A ball screw needs a shaft on its driven end that runs in the thrust bearings and takes the coupling. It turns at up to 1,875 rpm and carries 378 N and 1.2 N m, both reversing.

Everything is measured from the screw's end shoulder:

- the screw's spigot, 7.98 mm in diameter and 10 mm long;
- a hardened cross pin, 3 m6 x 14 mm, at 5 mm;
- two bearings, 8 mm bore, from 15 to 29 mm. Their inner rings are 12.5 mm outside, and nothing may touch the outer rings;
- a lock nut behind them, M8 x 0.75, 4 mm thick;
- a coupling hub, bore 6.35 H7, from 36.5 mm to the bore's floor at 43.5 mm, with an M4 set screw at 41 mm.

The bearing housing leaves an 18.5 mm bore round the front part. The yearly number is 1,500.

The stresses are low, so a steel that cuts well will do: 11SMnPb30, turned, then nickel plated against rust. Journal, thread and coupling end are cut in one chucking; the spigot's bore follows, held on the journal, within 0.02 mm of it.

The bore is 8 mm and 10.5 mm deep, 0.5 mm more than the spigot, so the screw seats on its shoulder. The collar round it is 14 mm, as long as the pin, which ends flush. The pin's hole is 2.98 mm, for a press fit.

A 12 mm step bears on the inner ring alone. The 8 h6 journal follows, and its last part is threaded for the lock nut. The thread starts 1.5 mm inside the bearing's width, so the nut can clamp home.

The coupling end is 6.33 mm, with a flat 7 mm long for the set screw. Counted as the 5.4 mm round that the flat leaves whole, it sees 16 × 1,200 / (π × 5.4³) = 39 MPa.

The part in FreeCAD (millimetres):

```python
"""Connecting shaft."""

import math
import FreeCAD as App
import Part
from FreeCAD import Vector

FIT = 0.04  # play of a pilot or a plain bearing, off the shaft
PIN_FIT = 0.02  # an m6 pin is pressed into a hole this much under size, and slips into one this much over
LEAD_IN = 0.5
EDGE_BREAK = 0.3
DRILL_POINT = 140  # degrees
BODY_L = 326
SCREW_END_X = 290  # the screw's end shoulder, from the front of the actuator's body
SPIGOT_D = 8
SPIGOT_L = 10
CROSS_PIN_D = 3
COLLAR_D = 14  # connecting shaft
COLLAR_L = 15
SHOULDER_D = 12
SHOULDER_L = 1
LOCK_THREAD_L = 6
SHAFT_D = 6.35  # NEMA 23 shaft size
SHAFT_FLAT = 2.7  # from the axis
SHAFT_FLAT_L = 7
BEARING_BORE = 8  # 708 angular contact
BEARING_W = 7
JOURNAL_END = COLLAR_L + 2 * BEARING_W + LOCK_THREAD_L
ACCESS_Z = 19
HUB_L = 8
HUB_BORE_L = 7  # the shaft's end stops on the floor of this bore
JAW_GAP = 7
SET_SCREW_Z = 4.5
MOTOR_HUB_X = BODY_L + ACCESS_Z + SET_SCREW_Z
SCREW_HUB_X = MOTOR_HUB_X - 2 * HUB_L - JAW_GAP
SHAFT_L = SCREW_HUB_X + HUB_BORE_L - SCREW_END_X


def tan(degrees):
    return math.tan(math.radians(degrees))


end_d = SHAFT_D - FIT / 2
ream_depth = SPIGOT_L + LEAD_IN
drill_d = round(SPIGOT_D - 0.2, 1)
drill_depth = ream_depth + 1

# Half the section, as (radius, z): up the outside from the reamed hole in the front face
section = [
    (0, drill_depth + drill_d / 2 / tan(DRILL_POINT / 2)),
    (drill_d / 2, drill_depth),
    (drill_d / 2, ream_depth),
    (SPIGOT_D / 2, ream_depth),
    (SPIGOT_D / 2, LEAD_IN),
    (SPIGOT_D / 2 + LEAD_IN, 0),
    (COLLAR_D / 2 - LEAD_IN, 0),
    (COLLAR_D / 2, LEAD_IN),
    (COLLAR_D / 2, COLLAR_L - SHOULDER_L),
    (SHOULDER_D / 2, COLLAR_L - SHOULDER_L),
    (SHOULDER_D / 2, COLLAR_L),
    (BEARING_BORE / 2, COLLAR_L),
    (BEARING_BORE / 2, JOURNAL_END - LEAD_IN),
    (BEARING_BORE / 2 - LEAD_IN, JOURNAL_END),
    (end_d / 2, JOURNAL_END),
    (end_d / 2, SHAFT_L - EDGE_BREAK),
    (end_d / 2 - EDGE_BREAK, SHAFT_L),
    (0, SHAFT_L),
]
points = [Vector(r, 0, z) for r, z in section]
profile = Part.Face(Part.makePolygon(points + points[:1]))
shaft = profile.revolve(Vector(0, 0, 0), Vector(0, 0, 1), 360)

cross_pin_hole = Part.makeCylinder(
    (CROSS_PIN_D - PIN_FIT) / 2, 2 * COLLAR_D, Vector(0, -COLLAR_D, SPIGOT_L / 2), Vector(0, 1, 0)
)
shaft = shaft.cut(cross_pin_hole)

flat = Part.makeBox(
    SHAFT_D, SHAFT_D, SHAFT_FLAT_L, Vector(-SHAFT_D / 2, -SHAFT_FLAT - SHAFT_D, SHAFT_L - SHAFT_FLAT_L)
)
shaft = shaft.cut(flat)

result = shaft
Part.show(result)
```
